This is the moving table of a ball screw slide. x runs along the travel, y across, z up from the slide's underside; x and y start at the table's middle.

- It rests on four rail blocks, tops at z 63, centres at x ±45, y ±50, each 34 wide with M4 threads, 5 deep, on a 26 x 26 pattern. The two at y -50 need an edge to lie against.
- Nut block, top also at z 63: M5 at x ±12, y ±22; 6 mm pins at x 0, y ±21.
- A fixed dust cover, 106 wide, runs through the table from z 80 to 94.
- The next unit sits at z 100: M6 at x ±67, y ±72; pins of 6 at x 0, y ±72.
- Buffers 484 apart must allow 324 of travel; they strike at y ±38, z 72.
- A switch flag fixes to the side at y 85, with M3 at x ±12, z 74.

Load: 60 kg and 120 N m of tilt across the rails. 120 a year.

The fixed cover has to pass through the table, so the section is a U: a floor over the blocks and a raised wing on each side. The channel is 112 mm wide with its floor at z 78. That leaves 3 mm beside the cover and 2 mm below its lips. The wings rise to z 100, 6 mm above the cover.

The travel fixes the length: 484 - 324 = 160 mm. The width is 170 mm, which puts one side at the flag.

Tilt gives 120 N m / 0.1 m / 2 = 600 N per block. The floor is 15 mm thick. Sixteen M4 screws sit in counterbores with 12 mm under the heads, so M4 x 16 reach 4 mm into the blocks.

Under one edge a 4 mm shoulder at y -67 aligns two blocks; the other two are free to follow their rail. The piece is milled from 6061-T6 and anodised.

The model, in CadQuery:

```python
"""Saddle."""

import cadquery as cq

PITCH = {3: 0.5, 4: 0.7, 5: 0.8, 6: 1, 8: 1.25, 10: 1.5, 12: 1.75, 16: 2}
CLEAR = {3: 3.4, 4: 4.5, 5: 5.5, 6: 6.6, 8: 9, 10: 11, 12: 13.5}  # ISO 273, medium
COUNTERBORE = {3: 6.5, 4: 8, 5: 10, 6: 11, 8: 15, 10: 18}


def both(value):
    return (-value, value)


def grid(xs, ys):
    """Every point made of the given x and y values."""
    return [(x, y) for x in xs for y in ys]


SLIDE_H = 100
GUIDE_Y = 50
BLOCK_TOP = 63
BLOCK_W = 34
BLOCK_SHOULDER = 4
BLOCKS, BLOCK_SCREWS = grid(both(45), both(GUIDE_Y)), grid(both(13), both(13))
SADDLE_L, SADDLE_W, SADDLE_TOP, WING_Y = 160, 170, 78, 56
MOUNT_ALONG = 72
MOUNT_ACROSS = 67
SADDLE_DOWELS = grid([0], both(MOUNT_ALONG))
NUT_BLOCK_SCREWS, NUT_BLOCK_DOWELS = grid(both(12), both(22)), grid([0], both(21))
FLAG_SCREWS = grid([0], both(12))


def tapped(part, plane, points, size, depth):
    """Blind threads, drilled three pitches deeper. A thread right through is a hole of its major diameter."""
    part = part.copyWorkplane(plane).pushPoints(points).hole(size, depth)
    return part.copyWorkplane(plane).pushPoints(points).hole(size - PITCH[size], depth + 3 * PITCH[size])


def counterbored(part, plane, points, size, sunk=None):
    return part.copyWorkplane(plane).pushPoints(points).cboreHole(CLEAR[size], COUNTERBORE[size], sunk or size + 1)


top = cq.Workplane("XY", origin=(0, 0, SLIDE_H))
floor = cq.Workplane("XY", origin=(0, 0, SADDLE_TOP))
back = cq.Workplane("ZX", origin=(0, SADDLE_W / 2, 74))
deep = SLIDE_H - SADDLE_TOP
bottom = BLOCK_TOP - BLOCK_SHOULDER

part = (
    cq.Workplane("XY", origin=(0, 0, bottom))
    .box(SADDLE_L, SADDLE_W, SLIDE_H - bottom, centered=(True, True, False))
    .edges("|Z")
    .fillet(3)
)
# leaves the edge that two blocks lie against
part = part.cut(
    cq.Workplane("XY", origin=(0, -GUIDE_Y - BLOCK_W / 2, 0))
    .box(SADDLE_L, 2 * SADDLE_W, BLOCK_TOP, centered=(True, False, False))
)
part = part.cut(floor.box(SADDLE_L, 2 * WING_Y, deep, centered=(True, True, False)))

block_screws = [(x + dx, y + dy) for x, y in BLOCKS for dx, dy in BLOCK_SCREWS]
part = counterbored(part, top, block_screws, 4, deep + 3)
part = counterbored(part, floor, NUT_BLOCK_SCREWS, 5)
part = tapped(part, top, grid(both(MOUNT_ACROSS), both(MOUNT_ALONG)), 6, 15)
part = part.copyWorkplane(top).pushPoints(SADDLE_DOWELS + NUT_BLOCK_DOWELS).hole(6)
part = tapped(part, back, FLAG_SCREWS, 3, 8)

result = part
```
